A hand-held laboratory pipette has three soft keys in a row, with one upper key above them. This is the left soft key; it works a tactile switch.

Datum: centre of the switch plunger's free end, seen from the front.

- Plunger: 3.5 mm diameter, standing 3.5 mm out of the middle of a switch body 6 mm square; travel 0.25 mm, force up to 4 N.
- Fascia: 1.3 mm thick and curved. Its front lies 2.5 mm forward at the plunger, 3.2 mm at 6.9 mm right, 1.2 mm at 2.7 mm left.
- Fascia opening: foot 5.6 mm below; left edge about 3.5 mm away at the foot, 2.7 mm at plunger height, 1.2 mm at the top. Behind the fascia there is 0.5 mm more room.
- Middle key's edge: 3.0 mm right at the foot, 3.9 mm at the top. Upper key's edge: 6.3 mm above.
- Fitted before the fascia; mustn't fall out afterwards.
- Found by touch.
- Wiped with 70% ethanol, never autoclaved.
- 5,000 a year.

The key has to ride on the plunger, stay captive and be felt by the thumb. It carries only 4 N and sees no steam, so it is moulded in PC-ABS.

A 5.3 mm boss takes 2.7 mm of the plunger in a 3.6 mm bore. Play of 0.1 mm over that depth limits rocking to about 2°. The boss ends 0.8 mm from the switch body, more than the 0.25 mm travel. Ahead of the flange it keeps within the cap's outline, which clears the fascia by 0.25 mm. The full round would jut about 0.2 mm beyond the cap's outer edge there and leave only about 0.02 mm to the fascia, less than the play in the socket, so the key would rub.

The cap stands 0.4 mm above the fascia, so it is still about 0.15 mm proud when pressed. A pip 0.3 mm high marks it for the thumb.

A flange 0.8 mm thick reaches about 0.3 mm behind the fascia at the outer edge and the foot. The other two sides have none, because it would run into the neighbouring keys; the gaps there are 0.4 mm. At rest the flange lies 0.4 mm behind the fascia, so it doesn't load the switch. If the key slides forward that far, 2.3 mm of plunger is still in the socket.

The switch body sets the flange's thickness. The back of the outer edge lies about 0.5 mm from it, twice the 0.25 mm travel. A 0.95 mm flange would leave only about 0.23 mm and strike just before the travel ends.

CAD program (FreeCAD, mm):

```python
"""Left key. A curved cap that rides on its switch's plunger; a flange behind the fascia keeps it in.

The origin is on the pipette's axis at the tips' ends, with X to the right, Z up and the front toward -Y.
The brief's datum, the centre of the plunger's end, is at (-6.9, -15.8, 223.5).
"""

import math
import FreeCAD as App
import Part
from FreeCAD import Vector

HANDLE = [(143, 11.9, 11.9, 2), (152, 12, 12.8, 2.2), (160, 12.2, 14.3, 2.5), (170, 12.8, 16.4, 2.8), (180, 13.7, 18, 3),
          (190, 14.6, 18.8, 3), (200, 15.1, 19, 3), (210, 15.2, 19, 3), (220, 15.1, 18.8, 3), (228, 14.8, 18.5, 2.9),
          (235, 14.6, 18.3, 2.7), (240, 14.7, 18.7, 2.5), (244, 15.3, 19.8, 2.3), (248, 16.4, 20.8, 2.2), (253, 18.2, 21.5, 2.1)]
FASCIA_Z0 = 159
FASCIA_Z1 = 241.4
FASCIA_HALF = 11.9
FASCIA_EDGE = [(3.6, 162.2), (7.3, 171.2), (10.9, 189.4), (FASCIA_HALF, 207), (10.6, 224), (8, 233), (4.4, 239.3)]
RECESS = 1
KEY_PROUD = 0.7
KEY_RIM = 1.05
KEY_GAP = 0.4
KEY_FLOAT = 0.4
WINDOW_Z1 = 214
SOFT_KEY_Z0, SOFT_KEY_Z1, KEY_SPLIT, KEY_SPLAY = 218.2, 229.6, 4.1, 4.5  # the gaps between the soft keys start at the split and lean in by the splay, in degrees
CASE_Y = 7.6
BOARD_T = 1.2
BOARD_Y = -CASE_Y - BOARD_T
SWITCH_H = 7
PLUNGER_D = 3.5
SOCKET = 2.7
FRONT = Vector(0, -1, 0)


def spline(points, start, end):
    """A cubic spline through points, one unit of parameter apart, with the end derivatives start and end."""
    last = len(points) - 1
    factors, slopes = [0], [start]
    for k in range(1, last):
        factors.append(1 / (4 - factors[-1]))
        slopes.append(((points[k + 1] - points[k - 1]) * 3 - slopes[-1]) * factors[-1])
    slopes.append(end)
    for k in range(last - 1, 0, -1):
        slopes[k] = slopes[k] - slopes[k + 1] * factors[k]
    poles = [points[0], points[0] + start * (1 / 3)]
    for k in range(1, last):
        poles.append(points[k] * 2 - points[k + 1] + (slopes[k] * 2 + slopes[k + 1]) * (1 / 3))
    poles += [points[-1] - end * (1 / 3), points[-1]]
    curve = Part.BSplineCurve()
    curve.buildFromPolesMultsKnots(poles, [4] + [1] * (last - 1) + [4], [float(k) for k in range(last + 1)], False, 3)
    return curve.toShape()


def handle_section(row, inset, past):
    z, half, front, n = row
    a, b, lean = half - inset, front - inset + past, math.tan(math.radians(1.5))
    points = []
    for k in range(13):
        t = k * math.pi / 12
        r = (abs(math.cos(t)) ** n + abs(math.sin(t)) ** n) ** (-1 / n)
        points.append(Vector((a - lean * b * r * math.sin(t)) * r * math.cos(t), past - b * r * math.sin(t), z))
    speed = b * math.pi / 12
    curve = spline(points, Vector(-lean, -1, 0) * speed, Vector(-lean, 1, 0) * speed)
    return Part.Wire([curve, Part.makeLine(points[-1], points[0])])


def handle_body(inset=0, past=0):
    """The handle's front half, solid, with its skin set in by inset; it reaches past the parting by past."""
    return Part.makeLoft([handle_section(row, inset, past) for row in HANDLE], True, False, False, 8)


def handle_room(inset):
    return handle_body(inset, 0.5)


def oval(grow=0):
    """The fascia's outline, drawn out through the front."""
    mid, half = (FASCIA_Z0 + FASCIA_Z1) / 2, (FASCIA_Z1 - FASCIA_Z0) / 2
    points = [(0, FASCIA_Z0), *FASCIA_EDGE, (0, FASCIA_Z1), *[(-x, z) for x, z in FASCIA_EDGE[::-1]]]
    curve = Part.BSplineCurve()
    curve.interpolate(Points=[Vector(x * (1 + grow / FASCIA_HALF), -5, mid + (z - mid) * (1 + grow / half)) for x, z in points],
                      PeriodicFlag=True)
    return Part.Face(Part.Wire([curve.toShape()])).extrude(FRONT * 20)


def key_opening(grow=0):
    block = Part.makeBox(30, 30, 30.6 + 2 * grow, Vector(-15, -30, SOFT_KEY_Z0 - 0.3 - grow))
    return oval(grow - KEY_RIM).common(block)


x, z = -6.9, 223.5
gap, plunger = KEY_GAP / 2, BOARD_Y - SWITCH_H
z0, z1 = WINDOW_Z1, SOFT_KEY_Z1 - gap


def ends(height):
    split = KEY_SPLIT - (height - SOFT_KEY_Z0) * math.tan(math.radians(KEY_SPLAY))
    return [Vector(-15, 0, height), Vector(-split - gap, 0, height)]


cap = key_opening(-0.25).common(handle_body(-KEY_PROUD))
flange = key_opening(0.35).common(handle_room(RECESS + KEY_FLOAT))
key = cap.fuse(flange)

outline = ends(z0) + ends(z1)[::-1]
key = key.common(Part.Face(Part.makePolygon(outline + outline[:1])).extrude(FRONT * 30))

# the boss starts inside the flange: ahead of it, the full round would jut beyond the cap and rub on the fascia
foot = Vector(x, plunger + SOCKET, z)
peg = Part.makeCone(5.3 / 2, 5.45 / 2, foot.y + 21, foot, FRONT)
key = key.cut(handle_room(RECESS + KEY_FLOAT + 0.8))  # a thicker flange would strike the switch's body
key = key.fuse(peg.common(handle_room(RECESS + KEY_FLOAT + 0.5)))
key = key.cut(Part.makeCylinder((PLUNGER_D + 0.1) / 2, SOCKET, foot, FRONT))

# raised for the thumb: a pip
length, width = 2.1, 1.4
r, s = width / 2, (length - width) / 2
y, mid = plunger - 1.4, z - 0.5
a, b = Vector(x - s, y, mid + r), Vector(x + s, y, mid + r)
c, d = Vector(x + s, y, mid - r), Vector(x - s, y, mid - r)
slot = Part.Wire([
    Part.makeLine(a, b),
    Part.Arc(b, Vector(x + s + r, y, mid), c).toShape(),
    Part.makeLine(c, d),
    Part.Arc(d, Vector(x - s - r, y, mid), a).toShape(),
])
pip = Part.Face(slot).extrude(FRONT * 5).common(handle_body(-KEY_PROUD - 0.3))

result = key.fuse(pip).removeSplitter()
Part.show(result)
```
